Grippers bolt to this part, the last turning piece of a robot arm. Distances count back from the tool face.

- Tool side to ISO 9409-1-31.5-4-M5: four M5 on 31.5 mm, recess 20 H7, pin hole 5 H7, and a spigot 40 h8 that stands 4 mm clear.
- At 17 mm: the reducer's output, with a 40 mm recess 2 mm deep, eight M3 on a 47 mm circle, and a 3 mm dowel at radius 23.5 that must not work loose.
- A rubber lip seal for a 60 mm shaft, in the fixed cap round it. Its lip runs at 12 mm. The seal is fitted first, and this part enters it from the tool's side.
- The fixed cap ends at 4.5 mm.
- At the joint's zero a 3 mm key drops into two slots in line, one in this part and one in the cap, with their floors at 6.5 mm. They lie opposite the dowel, 22.5° anticlockwise from the pin hole as one looks at the tool face.
- Turns at up to 98 rpm, all day, in moulding-shop dust; 18 N m at peak.
- Grippers are changed often. 400 a year.

The seal chooses the material. Dust under a rubber lip wears a groove into aluminium, so the flange is C45 and its 60 mm land is induction hardened and ground. Steel also keeps the M5 threads sound through many gripper changes.

The flange goes into the seal with its reducer end first, so the land starts there with a 30° nose from 56 mm. It ends 13.5 mm from the tool face, just before the lip's track at 12 mm, and the lip meets no edge on the way.

The M3 heads lie sunk in the shoulder round the 40 mm spigot. On their 47 mm circle the 6 mm counterbores clear it by half a millimetre and stay inside the 60 mm land. Behind, a short 40 mm pilot centres the flange in the reducer.

The dowel hole is 3 mm from the back but only 2.8 mm beyond, so the pin is trapped.

It is turned, drilled and hardened. Grinding finishes the land and fits, reaming the pin holes, and the rest is blackened.

The model, in build123d:

```python
"""Tool flange. z runs along its axis toward the tool, and the tool face lies at z = TOOL, not at 0."""

import math
from typing import NamedTuple
from build123d import *

class Holes(NamedTuple):
    """Like holes in a face. A thread or a reamed hole is `depth` long; `head` and `sunk` give a counterbore."""
    face: Plane
    at: list
    d: float
    depth: float
    kind: str = "drilled"
    through: bool = True
    head: float = 0
    sunk: float = 0


class Mark(NamedTuple):
    """A zero slot, from the origin of a face outward along its x."""
    face: Plane
    depth: float = 8
    length: float = 12


class Reducer(NamedTuple):
    """A strain wave unit; z = 0 is the back of its flange, and the output face lies at z = height."""
    name: str
    spline: float
    flange: float
    thick: float
    circle: float
    screws: int
    screw: int
    pilot: float
    depth: float
    body: float
    height: float
    output: float
    out_circle: float
    out_screws: int
    out_screw: int
    shaft: float
    grams: tuple


def top(z, x=0, y=0):
    return Plane((x, y, z), (1, 0, 0), (0, 0, 1))


def under(z, x=0, y=0):
    return Plane((x, y, z), (1, 0, 0), (0, 0, -1))


def spoke(face, r, degrees):
    """The face, moved out along a radius, with its x pointing outward."""
    return Plane(face.location * Rot(0, 0, degrees) * Pos(r, 0))


def polar(r, degrees):
    return r * math.cos(math.radians(degrees)), r * math.sin(math.radians(degrees))


def circle_of(d, count, start=0):
    return [polar(d / 2, start + 360 * k / count) for k in range(count)]


TOOL = 122
PITCH = {3: 0.5, 4: 0.7, 5: 0.8, 6: 1.0, 8: 1.25, 12: 1.75}
CLEAR = {3: 3.4, 4: 4.5, 5: 5.5, 6: 6.6, 8: 9, 12: 13.5}
LEAD_IN = 0.5
PLAY = 0.04  # off a spigot that centres
MARK_W = 3
J2_UNIT = Reducer("strain wave reducer, high-torque unit 32, 100 to 1, 178 N m, with crossed roller bearing",
                  82, 142, 11, 132, 12, 5, 116, 14, 122, 32, 113, 100, 16, 5, 0, (1800, 850, 90, 360))
J3_UNIT = Reducer("strain wave reducer, high-torque unit 25, 80 to 1, 82 N m, with crossed roller bearing",
                  64, 110, 9, 102, 12, 4, 90, 12, 94, 30, 86, 77, 16, 4, 0, (870, 400, 55, 175))
J4_UNIT = Reducer("strain wave reducer, hollow unit 20, 50 to 1, 25 N m, bore 21, with crossed roller bearing",
                  51, 95, 8, 84, 12, 3, 74, 25.5, 74, 20, 62, 46, 8, 4, 26, (900, 230, 50, 200))
J5_UNIT = Reducer("strain wave reducer, input shaft unit 17, 50 to 1, 16 N m, with crossed roller bearing",
                  43, 77, 6, 70, 8, 3, 50, 1, 62, 29, 38, 29, 8, 4, 8, (440, 100, 30, 90))
J6_UNIT = Reducer("strain wave reducer, unit 14, 50 to 1, 5.4 N m, with crossed roller bearing",
                  36, 73, 6, 66, 8, 3, 42, 4, 59, 26, 54, 47, 8, 3, 0, (300, 130, 20, 50))
OUTPUT_DOWEL = {J2_UNIT: (6, polar(38, 216)), J3_UNIT: (4, polar(29, 90)), J4_UNIT: (4, polar(23, 22.5)), J5_UNIT: (3, polar(14.5, 22.5)), J6_UNIT: (3, polar(23.5, 202.5))}
DOWEL_SEAT = {3: 5, 4: 6, 6: 8}
CAP_END = 117.5
J6_SEAT = 79
J6_SEAL = (60, 70, 7)
FLANGE_NOSE = (56, 30)
FLANGE_Z = J6_SEAT + J6_UNIT.height
FLANGE_SPIGOT, FLANGE_RECESS, FLANGE_CIRCLE, FLANGE_PILOT = 40, 20, 31.5, 40  # ISO 9409-1-31.5-4-M5
FLANGE_SHOULDER = TOOL - 4  # the whole spigot stands clear of the cap
FLANGE_BACK, RECESS_FLOOR, SPIGOT_ROOT = FLANGE_Z - 1.8, TOOL - 6, 0.8
FLANGE_HOLES = Holes(top(FLANGE_SHOULDER), circle_of(J6_UNIT.out_circle, J6_UNIT.out_screws), CLEAR[3], FLANGE_SHOULDER - FLANGE_Z, head=6, sunk=4)
FLANGE_TOOL_HOLES = Holes(top(TOOL), circle_of(FLANGE_CIRCLE, 4, 45), 5, 8, "tapped", False)
FLANGE_PIN_HOLE = Holes(top(TOOL), circle_of(FLANGE_CIRCLE, 1), 5, 6, "reamed", False)
FLANGE_DOWEL, FLANGE_DOWEL_AT = OUTPUT_DOWEL[J6_UNIT]
FLANGE_DRIFT_HOLE = Holes(FLANGE_HOLES.face, [FLANGE_DOWEL_AT], FLANGE_DOWEL - 0.2, FLANGE_HOLES.depth, "reamed")  # too narrow for the dowel to work out
FLANGE_DOWEL_HOLE = Holes(under(FLANGE_Z), [(x, -y) for x, y in FLANGE_DRIFT_HOLE.at], FLANGE_DOWEL, DOWEL_SEAT[FLANGE_DOWEL] + 1)
J6_MARK_Z = CAP_END - 2  # the floor of two slots that open toward each other
FLANGE_MARK, CAP_MARK = (Mark(spoke(top(z), r, 22.5), z - J6_MARK_Z) for z, r in ((FLANGE_SHOULDER, 21), (CAP_END, 28)))


def outline(points):
    """A closed sketch. A third number rounds that corner, or chamfers it if it is negative."""
    with BuildSketch() as sketch:
        with BuildLine():
            Polyline([p[:2] for p in points], close=True)
        make_face()
        for x, y, size in (p for p in points if len(p) > 2):
            corner = sketch.vertices().sort_by_distance((x, y, 0))[0]
            fillet(corner, size) if size > 0 else chamfer(corner, -size)
    face = sketch.face()
    return face if face.normal_at().Z > 0 else -face


def turned(profile, face=Plane.XY, mode=Mode.ADD):
    """A profile of (radius, z), revolved about the normal of a face."""
    return revolve(face.location * (Plane.XZ * outline(profile)), Axis(face.origin, face.z_dir), mode=mode)


def core_hole(holes):
    """Diameter and depth of the drilling."""
    if holes.kind == "tapped":
        return round(holes.d - PITCH[holes.d] + 0.01, 1), holes.depth + (0 if holes.through else 3 * PITCH[holes.d])
    if holes.kind == "reamed":
        return round(holes.d - 0.2, 1), holes.depth + 1
    return holes.d, holes.depth


def drill(*patterns):
    for holes in patterns:
        d, depth = core_hole(holes)
        profile = [(0, 0), (holes.head / 2, 0), (holes.head / 2, -holes.sunk), (holes.d / 2, -holes.sunk)] if holes.head else [(0, 0), (holes.d / 2, 0)]
        profile += [(holes.d / 2, -holes.depth)]
        profile += [(0, -holes.depth)] if holes.through else [(d / 2, -holes.depth), (d / 2, -depth), (0, -depth - d / 2 * math.tan(math.radians(20)))]
        with BuildPart(mode=Mode.PRIVATE) as hole:
            turned(list(dict.fromkeys(profile)))
        with Locations(*spots(holes)):
            add(hole.part, mode=Mode.SUBTRACT)


def zero_slots(*marks):
    for mark in marks:
        with BuildSketch(mark.face, mode=Mode.PRIVATE) as slot:
            SlotOverall(mark.length, MARK_W, align=(Align.MIN, Align.CENTER))
        extrude(slot.sketch, -mark.depth, mode=Mode.SUBTRACT)


def spots(holes, lift=0):
    return [holes.face.location * Pos(x, y, lift) for x, y in holes.at]


def turned_piece(profile, *holes, marks=()):
    outside, inside = profile
    with BuildPart() as piece:
        turned(outside + inside[::-1])
        drill(*holes)
        zero_slots(*marks)
    return piece.part


def flange_profile(stock=0):
    """It goes nose first into the back of the lip seal, so that the lip meets neither an edge nor the zero slot."""
    land, (nose, angle), soft = J6_SEAL[0] / 2 + stock, FLANGE_NOSE, stock / 2  # the fits that stay soft move less in the quench
    pilot, spigot, recess = (FLANGE_PILOT - PLAY) / 2 + soft, FLANGE_SPIGOT / 2 + soft, FLANGE_RECESS / 2 - soft
    return ([(pilot, FLANGE_BACK, -LEAD_IN), (pilot, FLANGE_Z), (nose / 2, FLANGE_Z), (land, FLANGE_Z + (land - nose / 2) / math.tan(math.radians(angle))),
             (land, FLANGE_SHOULDER, -LEAD_IN - stock), (spigot, FLANGE_SHOULDER, SPIGOT_ROOT), (spigot, TOOL, -LEAD_IN)],
            [(0, FLANGE_BACK), (0, RECESS_FLOOR), (recess, RECESS_FLOOR), (recess, TOOL, -LEAD_IN)])


result = turned_piece(flange_profile(), FLANGE_HOLES, FLANGE_TOOL_HOLES, FLANGE_PIN_HOLE, FLANGE_DRIFT_HOLE, FLANGE_DOWEL_HOLE, marks=[FLANGE_MARK])
```
